- Stands between a robot's tool face and a small air gripper.
- Datum: the tool face, with z toward the gripper.
- Robot side, ISO 9409-1-50-4-M6: recess Ø31.5 and 6 deep, four M6 threads on Ø50 at 45° and so on, and a Ø6 pin at x = 25 that stands 6 proud.
- Gripper side: a foot 26 (x) by 44 (y) with two M5 threads, 10 deep, at y = ±9. Beyond its foot the body is 27 by 52.
- The gripper goes on first; the M6 screws must still be fitted and tightened afterwards.
- Load: the gripper with its fingers, about 0.4 kg, and up to 5 kg held in them, about 155 from the tool face, all doubled in a hard stop; pushing a stake adds about 10 N along z.
- Buyers change grippers, so the shape must be easy to alter.
- Indoors, up to 40 °C. 400 a year.

The load is (0.4 + 5) × 9.81 × 2 = 106 N, plus 10 N of push. Taken at the fingers, 155 mm out, the 106 N bend the body with 16.4 Nm. Its section modulus is at least 7000 mm³, so that makes 2.3 MPa, which printed PETG bears even across its layers. The shape will change with the gripper, so I print it in PETG and need no tool.

A Ø66 foot, 8 mm thick, sits on the robot, centred by a Ø31.2 spigot. The body is 46 mm square and 46 mm high. Four channels in its corners open outward, so the M6 screws slip in from the side. A 5 mm key then passes beside the gripper's body.

PETG creeps under a tight M6 screw. The foot's holes are therefore Ø9.2 and take flanged steel sleeves, which carry the preload and hold the foot down.

The M5 screws go up from below through Ø10 bores to an 8 mm roof. Its holes are Ø7.2 and take flanged steel sleeves too, Ø7 and 7.9 mm long, with a flange Ø9.5 by 1 mm under the screw's head. M5 x 16 screws then grip 7 mm of the gripper's thread. It is printed standing on the gripper's seat.

Without these sleeves the M5 heads would press on bare PETG, which creeps there too. In a hard stop the gripper tilts about its foot's edge, 13 mm from the screws, with 106 × 0.109 = 11.6 Nm, which pulls each screw with about 445 N. A preload above that would put over 13 MPa under each head, and it would fade until the gripper worked loose. The sleeves carry the preload instead. They are 0.1 mm shorter than the roof is thick, so the screws squeeze the PETG a little before the sleeves bear on the gripper, and a slightly thin print leaves no play. The flanges pass the 445 N on to the PETG with about 15 MPa in the stop, and half of that while the load hangs still, which it bears.

The M5 screws are tightened to 3 Nm, which gives about 3 kN. The PETG takes up to 2 kN of that before it gives way by 0.1 mm, and the sleeves take the rest; as the PETG creeps, its share passes to them too. Their narrow ends then press on the gripper's aluminium with at most 200 MPa, which it bears. The usual 6 Nm would press them on it with about 400 MPa and dent it.

CAD program (build123d, mm):

```python
"""Adapter. Fits ISO 9409-1-50-4-M6; the four channels let the screws down to the foot."""

import math
from build123d import *

LEAD = 0.5
HEAD = {2: 3.8, 2.5: 4.5, 3: 5.5, 4: 7, 5: 8.5, 6: 10}  # ISO 4762
DOWEL_DEPTH = 7
RECESS_D = 31.5
RECESS_H = 6
TOOL_PCD = 50
TOOL_PIN = 6
ADAPTER_D, ADAPTER_FOOT, ADAPTER_H, ADAPTER_W, ADAPTER_CORNER, ADAPTER_FLARE, ADAPTER_ROOF = 66, 8, 46, 46, 13, 16, 8
GRIPPER_HOLES = 18
SLEEVE_D = 9
SLEEVE_FLANGE_D = 13
GRIPPER_SLEEVE_D = 7  # steel sleeves of the M5 screws, 7.9 long, with a flange 9.5 x 1 under the head
CUT = Mode.SUBTRACT


def angles(count, start=None):
    """Evenly spaced angles; without a start they straddle 0."""
    return [(180 / count if start is None else start) + 360 * k / count for k in range(count)]


def polar(r, angle):
    return r * math.cos(math.radians(angle)), r * math.sin(math.radians(angle))


def bolt_circle(pcd, count, start=None):
    return [polar(pcd / 2, a) for a in angles(count, start)]


def stepped(start, rows, side=1, lead=LEAD):
    """(r, z) along a shaft (side 1) or bore (side -1) from rows of (diameter, end); proud corners are chamfered."""
    points = []
    for k, (d, end) in enumerate(rows):
        a = min(lead, side * (d - rows[k - 1][0]) / 4) if k else lead
        b = min(lead, side * (d - rows[k + 1][0]) / 4) if k + 1 < len(rows) else lead
        points += [(d / 2 - side * a, start), (d / 2, start + a)] if a > 0 else [(d / 2, start)]
        points += [(d / 2, end - b), (d / 2 - side * b, end)] if b > 0 else [(d / 2, end)]
        start = end
    return points


def turned(outside, inside=None, mode=Mode.ADD, at=Plane.XY):
    """Revolves the section between two profiles of (r, z) about the plane's z."""
    inside = inside or [(0, outside[0][1]), (0, outside[-1][1])]
    with BuildSketch(Plane(at.origin, x_dir=at.x_dir, z_dir=-at.y_dir)) as section:
        with BuildLine():
            Polyline(*outside, *reversed(inside), close=True)
        make_face()
    revolve(section.sketch, Axis(at.origin, at.z_dir), mode=mode)


def drill(places, d, depth):
    """Holes that go from each place along its -z."""
    with Locations(*places):
        Cylinder(d / 2, depth, align=(Align.CENTER, Align.CENTER, Align.MAX), mode=CUT)


def facing_down(points, z):
    return [Pos(x, y, z) * Rot(180, 0, 0) for x, y in points]


with BuildPart() as part:
    r = ADAPTER_D / 2
    turned([(r, 0), (r, 2), (r - 1, ADAPTER_FOOT), (ADAPTER_W / 2 - 1, ADAPTER_FLARE)])
    with BuildSketch():
        RectangleRounded(ADAPTER_W, ADAPTER_W, ADAPTER_CORNER)
    extrude(amount=ADAPTER_H)
    turned(stepped(2 - RECESS_H, [(RECESS_D - 0.3, 1)]))
    with BuildSketch(Plane.XY.offset(ADAPTER_FOOT)), PolarLocations(TOOL_PCD / 2 + 5, 4, 45):
        SlotCenterToCenter(10, SLEEVE_FLANGE_D + 0.6)
    extrude(amount=ADAPTER_H, mode=CUT)
    drill(facing_down(bolt_circle(TOOL_PCD, 4), 0), SLEEVE_D + 0.2, ADAPTER_FOOT)
    drill(facing_down([(TOOL_PCD / 2, 0)], 0), TOOL_PIN + 0.2, DOWEL_DEPTH)
    holes = facing_down(bolt_circle(GRIPPER_HOLES, 2), -RECESS_H)
    drill(holes, GRIPPER_SLEEVE_D + 0.2, ADAPTER_H + RECESS_H)
    drill(holes, HEAD[5] + 1.5, ADAPTER_H + RECESS_H - ADAPTER_ROOF)

result = part.part
```
